This piece carries one end of a wheel axle under a toy car's plastic deck. Take the deck's underside as z = 0 and the midpoint between two fixing screws as the origin.

The screws are 2.3 mm self-tappers, driven upward at x = ±2.5 mm, with heads 4 mm across. The axle is a 2 mm plated steel rod that runs along y, at x = 0 and 7.5 mm below the deck. It turns at up to about 640 rpm and must run freely with a drop of oil. A plastic collar 5.5 mm across turns with it and rubs now and then on your outboard face, which must lie at y = 3 mm.

When the car hits a wall, the axle pushes with 26 N along x. Children handle the piece, so no sharp corners. Quantity: 200,000 a year, at the lowest piece price you can reach.

At 200,000 a year a progressive die pays, so the bracket is one strip of 0.6 mm DC01 with a single bend, nickel plated against rust. A flat foot takes the screws and an upright leg carries the rod.

The axle hole is 2.2 mm, which gives 0.2 mm of play. In a wall hit the rod bears with 26 / (2 × 0.6) = 22 MPa, which mild steel stands easily. The push lies in the plane of the leg, its stiff direction. The leg is 9 mm wide at the top and runs tangent into a 2.3 mm radius round the hole, leaving 1.2 mm of metal.

The foot is 9 × 5.5 mm with 2.4 mm screw holes and 1 mm corner radii. With a 0.3 mm inside radius the bend ends 0.9 mm from the outboard face; the screw heads begin at 1.0 mm, so they sit flat. A second 2.2 mm hole lies 4.2 mm below the deck.

The model, in CadQuery:

```python
"""Axle bracket. The foot's top lies on z = 0, the leg's outer face on y = 0: the origin is 3 mm outboard of the midpoint between the screws."""

from math import acos, atan2, cos, degrees, hypot, radians, sin, sqrt
import cadquery as cq

GRID = 5
BRACKET_T, BRACKET_L, BRACKET_FOOT = 0.6, 9, 5.5
BRACKET_BEND_R, BRACKET_TIP_R, BRACKET_CORNER_R = 0.3, 2.3, 1
BRACKET_SCREW_IN = 3  # screw holes from the leg's outer face
BRACKET_SCREW_HOLE_D, BRACKET_AXLE_HOLE_D = 2.4, 2.2
AXLE_DROP, SPARE_HOLE_DROP = 7.5, 4.2  # below the plate


def bracket_flank():
    """Degrees from upright of the leg's edges, which run tangent into its round tip."""
    run = (BRACKET_L / 2, AXLE_DROP - BRACKET_BEND_R - BRACKET_T)
    return degrees(acos(BRACKET_TIP_R / hypot(*run)) - atan2(run[1], run[0]))


bend = BRACKET_BEND_R + BRACKET_T
foot = (
    cq.Workplane("XY")
    .moveTo(0, -(BRACKET_FOOT + bend) / 2)
    .rect(BRACKET_L, BRACKET_FOOT - bend)
    .extrude(-BRACKET_T)
    .edges("|Z and <Y")
    .fillet(BRACKET_CORNER_R)
    .faces(">Z")
    .workplane(origin=(0, 0, 0))
    .pushPoints([(-GRID / 2, -BRACKET_SCREW_IN), (GRID / 2, -BRACKET_SCREW_IN)])
    .hole(BRACKET_SCREW_HOLE_D)
)

outer_mid = -bend + bend * sqrt(0.5)
inner_mid = -bend + BRACKET_BEND_R * sqrt(0.5)
corner = (
    cq.Workplane("YZ")
    .moveTo(-bend, 0)
    .threePointArc((outer_mid, outer_mid), (0, -bend))
    .lineTo(-BRACKET_T, -bend)
    .threePointArc((inner_mid, inner_mid), (-bend, -BRACKET_T))
    .close()
    .extrude(BRACKET_L / 2, both=True)
)

flank = radians(bracket_flank())
tip_x, tip_z = BRACKET_TIP_R * cos(flank), -AXLE_DROP - BRACKET_TIP_R * sin(flank)
leg = (
    cq.Workplane("XZ")
    .moveTo(-BRACKET_L / 2, -bend)
    .lineTo(BRACKET_L / 2, -bend)
    .lineTo(tip_x, tip_z)
    .threePointArc((0, -AXLE_DROP - BRACKET_TIP_R), (-tip_x, tip_z))
    .close()
    .pushPoints([(0, -AXLE_DROP), (0, -SPARE_HOLE_DROP)])
    .circle(BRACKET_AXLE_HOLE_D / 2)
    .extrude(BRACKET_T)
)

result = foot.union(corner).union(leg)
```
